The stator core of our four-pole motor is a stack 32 mm long. It is pressed into an aluminium bore of 64 mm that must still grip it at 90 °C. The rotor inside is 35.4 mm across and needs a 0.3 mm air gap.

Eight coils, each of 630 turns of 0.17 mm copper wire, are drawn in by machine from the bore. Every coil side has a slot to itself, so there are sixteen at equal pitch. Film of 0.19 mm lines each slot. Four M3 screws run along the outside of the core at radius 29.5, at -1, 91, 181 and 271° from the middle of a tooth. The field alternates at 50 or 60 Hz.

Design the sheet that makes up this core for 20,000 motors a year.

An alternating field calls for thin silicon steel. With 0.5 mm sheet the core takes 64 pieces, or 1.28 million a year, which is work for a progressive die. The rotor's sheet comes from the 36 mm middle.

The outside is 64.1 mm. Heat opens the aluminium bore by about 0.04 mm against steel, so the press fit holds.

The teeth have parallel sides, 2.6 mm apart, so flux density stays even along them. The slots run from radius 18.7 to 25.4 mm, about 35 mm² each. The copper is 14.3 mm², a fill of 41%, which is near what a machine can insert. The mouth is 1.8 mm wide for the wires.

The screws pass in open notches, 4 mm wide, that lie behind teeth, where the yoke has iron to spare. Notch and slot both have round corners, 1.9 and 3 mm, which leaves 3.65 mm of yoke between them for the flux.

The model, in CadQuery:

```python
"""Stator lamination."""

from math import cos, pi, tan
import cadquery as cq

THROUGH_R = 29.5
THROUGH_ANGLES = (-1, 91, 181, 271)
M3_CLEAR = 3.4
SHEET = 0.5
STATOR_D, STATOR_BORE, STATOR_PRESS = 64, 36, 0.1
NOTCH_WIDE, NOTCH_CORNER = 4, 1.9  # round-bottomed, since the yoke's flux passes between notch and slot
SLOTS, TOOTH, SLOT_MOUTH, SLOT_START, SLOT_END, SLOT_CORNER = 16, 2.6, 1.8, 18.7, 25.4, 3
SLOT_PITCH = 360 / SLOTS
SLOT_ANGLES = [(k + 0.5) * SLOT_PITCH for k in range(SLOTS)]


def outline(points):
    """A closed outline, as thick as the sheet; a third number rounds that corner."""
    body = cq.Workplane("XY").polyline([p[:2] for p in points]).close().extrude(SHEET)
    for x, y, radius in (p for p in points if len(p) == 3):
        body = body.edges(cq.selectors.NearestToPointSelector((x, y, SHEET / 2))).fillet(radius)
    return body


def slot_side(x, slots, tooth):
    """Half the width of a slot that lies along +x between teeth with parallel sides."""
    return x * tan(pi / slots) - tooth / 2 / cos(pi / slots)


def both_sides(points):
    return points + [(p[0], -p[1], *p[2:]) for p in reversed(points)]


def stator_slot():
    return both_sides([(STATOR_BORE / 2 - 1, SLOT_MOUTH / 2), (SLOT_START, SLOT_MOUTH / 2, 0.25), (SLOT_START, slot_side(SLOT_START, SLOTS, TOOTH), 0.25),
                       (SLOT_END, slot_side(SLOT_END, SLOTS, TOOTH), SLOT_CORNER)])


def screw_notch():
    return both_sides([(STATOR_D / 2 + 1, NOTCH_WIDE / 2), (THROUGH_R - M3_CLEAR / 2, NOTCH_WIDE / 2, NOTCH_CORNER)])


sheet = cq.Workplane("XY").circle((STATOR_D + STATOR_PRESS) / 2).circle(STATOR_BORE / 2).extrude(SHEET)
for points, angles in ((stator_slot(), SLOT_ANGLES), (screw_notch(), THROUGH_ANGLES)):
    cutter = outline(points)
    for angle in angles:
        sheet = sheet.cut(cutter.rotate((0, 0, 0), (0, 0, 1), angle))

result = sheet
```
